Tray for a motor's controller, standing on the motor; 24 V and 5.3 A inside, so it must not feed a fire. Origin: the tray's middle, on the motor's top face.

- M3 threads in the motor at x = 7.75 and 24.25, y = ±14. A foam gasket, 1.5 thick, seals between.
- Lead plugs rise through the floor: the motor's, 9.8 x 3.6 mm, at x = 5.5; the encoder's, 7.8 x 1.9, at x = 24.75, and the brake resistor's, 2.8 x 1.9, just behind it.
- Circuit board 58 x 35.4, underside at 9 mm, one 2.2 mm screw at (-25.75, -1.5) and two M3 screws into standoffs, 6 high, which stand on the floor and screw into the motor at (7.75, ±14). Connectors press on its rear end.
- Lid 63.5 x 42 from 14.7 mm up, 2.5 mm screws at (±29, ±18.25).
- Rubber keys in the near side, centred at 7.1 mm: 7.6, 9.4 and 7.6 wide, 7 high, at x = -20.5, -9.65 and 1.2; a 1.8 mm lamp at x = 14. Their mat has feet at x = -25.2, -15.5 and -3.8 to be held.

3,000 a year.

A tray with this many bosses and openings is a moulding. PC-ABS V0 is tough and puts itself out. Walls are 2 mm, the sides lean 3°, and the mould parts at the rim; one slide forms the key openings.

- Feet 1 mm high hold the floor off the motor, so the foam is squeezed by a third. Four of them have 4.4 mm holes for metal sleeves, which take the screws' force instead of the plastic.
- Floor windows of 7.5 x 15 and 6 x 11 let the plugs through.
- A boss 6 mm high takes the board's screw, and two ribs under the board's rear end share the push of the connectors with the standoffs.
- Corner bosses, 5.2 across with 2.2 mm holes, take the lid's screws.
- Key openings are 0.25 larger all round than the keys. Three small ribs on the floor trap the mat's feet against the wall.

The part in build123d (millimetres):

```python
"""Controller body. z = 0 is the floor's underside, 1 above the motor's top face."""

import math
from build123d import *

def four(y, v):
    return [(a * y, b * v) for a, b in ((1, 1), (-1, 1), (-1, -1), (1, -1))]


HOUSING_X = 24
HOUSING_L = 228.5
ROOT_R = 0.5
KIT_L = 44.5
FRONT_L = 10.5
STACK_L = 32.5
TOP_XS = (4.5, 21)
TOP_Y = 14
BOX_X, BOX_L, BOX_W, BOX_R, BOX_H, BOX_DRAFT, WALL = 336.75, 63.5, 42, 2, 13.7, 3, 2
BOX_FOOT_D, BOX_FOOT_H, FRONT_FEET_X = 6.5, 1, -22  # the feet leave the foam squeezed by a third
LIMITER_HOLE_D = 4.4
LID_SCREWS, CORNER_BOSS_D, PILOT_HOLE_D = four(29, 18.25), 5.2, 2.2
WINDOWS = [(5.5, 7.5, 15), (24.75, 6, 11)]  # x, length, width: for the motor's plug, and for the encoder's and the brake resistor's
BOARD_BOSS, BOARD_BOSS_D, BOARD_PILOT_D, REST_Y, REST = (-25.75, -1.5), 4.6, 1.85, 8, (3, 1.2)
STANDOFF_L = 6
KEY_XS = (-20.5, -9.65, 1.2)
KEY_WS = (7.6, 9.4, 7.6)
KEY_H = 7
KEY_Z = 6.1
KEY_PLAY, LINK_LAMP_X, LINK_LAMP_D = 0.25, 14, 1.8
KEY_POST_XS = (-25.2, -15.5, -3.8)
KEY_RIB_Y, KEY_RIB = -16.65, (1.4, 2, 1.6)  # ribs on the floor clamp the posts' feet
HOUSING_END = HOUSING_X + HOUSING_L
MOTOR_X = HOUSING_END + KIT_L
STACK_X = MOTOR_X + FRONT_L
REAR_X = STACK_X + STACK_L
BOX_SCREWS = [(REAR_X + x - BOX_X, s * TOP_Y) for x in TOP_XS for s in (1, -1)]
LOW = (Align.CENTER, Align.CENTER, Align.MIN)
HIGH = (Align.CENTER, Align.CENTER, Align.MAX)


def on_level(z, spots):
    return [(x, y, z) for x, y in spots]


def box_outline(z, inset):
    with BuildSketch(Plane.XY.offset(z)) as outline:
        RectangleRounded(BOX_L - 2 * inset, BOX_W - 2 * inset, max(BOX_R - inset, 1))
    return outline.sketch


def box_inset(z):
    return (BOX_H - z) * math.tan(math.radians(BOX_DRAFT))


def window_outlines():
    with BuildSketch() as windows:
        for x, length, width in WINDOWS:
            with Locations((x, 0)):
                RectangleRounded(length, width, 1.5)
    return windows.sketch


def key_outlines(play):
    """Left, edit and right key and the link lamp, about the keys' middle line; the outer keys end in a half round."""
    with BuildSketch() as keys:
        for x, width, way in zip(KEY_XS, KEY_WS, (-1, 0, 1)):
            with BuildSketch(mode=Mode.PRIVATE) as key:
                RectangleRounded(width + 2 * play, KEY_H + 2 * play, 0.4 + play)
                if way:
                    with Locations((way * width, 0)):
                        Rectangle(width + KEY_H, 2 * KEY_H, mode=Mode.SUBTRACT)
                    with Locations((way * (width - KEY_H) / 2, 0)):
                        Circle(KEY_H / 2 + play)
            with Locations((x, 0)):
                add(key.sketch)
        with Locations((LINK_LAMP_X, 0)):
            Circle(LINK_LAMP_D / 2 + play)
    return keys.sketch


def body_room():
    """The inside of the controller's body, with the holes in its floor and bosses."""
    rest_top, lean = WALL + STANDOFF_L, math.tan(math.radians(1))
    with BuildPart() as room:
        loft([box_outline(WALL, WALL + box_inset(WALL)), box_outline(BOX_H, WALL)])
        fillet(room.edges().group_by(Axis.Z)[0], ROOT_R)
        with Locations(*on_level(WALL, LID_SCREWS)):
            Cone(CORNER_BOSS_D / 2 + (BOX_H - WALL) * lean, CORNER_BOSS_D / 2, BOX_H - WALL, align=LOW, mode=Mode.SUBTRACT)
        with Locations((*BOARD_BOSS, WALL)):
            Cone(BOARD_BOSS_D / 2 + STANDOFF_L * lean, BOARD_BOSS_D / 2, STANDOFF_L, align=LOW, mode=Mode.SUBTRACT)
        with BuildSketch(Plane.XY.offset(rest_top)):  # ribs that carry the board's rear end, behind the connectors
            with Locations(*[(BOX_L / 2 - WALL, s * REST_Y) for s in (1, -1)]):
                Rectangle(2 * REST[0], REST[1])
        extrude(amount=-STANDOFF_L, taper=-1, mode=Mode.SUBTRACT)
        with Locations(*[(x, KEY_RIB_Y, WALL) for x in KEY_POST_XS]):
            Box(*KEY_RIB, align=(Align.CENTER, Align.MIN, Align.MIN), mode=Mode.SUBTRACT)
        with Locations(*on_level(BOX_H, LID_SCREWS)):
            Cone(PILOT_HOLE_D / 2 - 0.08, PILOT_HOLE_D / 2, BOX_H - WALL - 1, align=HIGH)
        with Locations((*BOARD_BOSS, rest_top)):
            Cylinder(BOARD_PILOT_D / 2, STANDOFF_L, align=HIGH)
        extrude(window_outlines(), amount=WALL, dir=(0, 0, 1))
        with Locations(*on_level(WALL, BOX_SCREWS)):
            Cylinder(LIMITER_HOLE_D / 2, WALL + BOX_FOOT_H, align=HIGH)
    return room.part


def body_outside():
    with BuildPart() as outside:
        loft([box_outline(0, box_inset(0)), box_outline(BOX_H, 0)])
        with Locations(*BOX_SCREWS):
            Cylinder(BOX_FOOT_D / 2, BOX_FOOT_H, align=HIGH)
        with Locations(*[(FRONT_FEET_X, s * TOP_Y) for s in (1, -1)]):
            Cylinder(WALL / 2, BOX_FOOT_H, align=HIGH)
    return outside.part


def key_windows():
    with BuildPart() as windows:
        extrude(Plane.XZ.shift_origin((0, 0, KEY_Z)).offset(BOX_W / 2 - 2 * WALL) * key_outlines(KEY_PLAY), amount=3 * WALL, dir=(0, -1, 0))
    return windows.part


with BuildPart() as body:
    add(body_outside())
    add(body_room(), mode=Mode.SUBTRACT)
    add(key_windows(), mode=Mode.SUBTRACT)

result = body.part
```
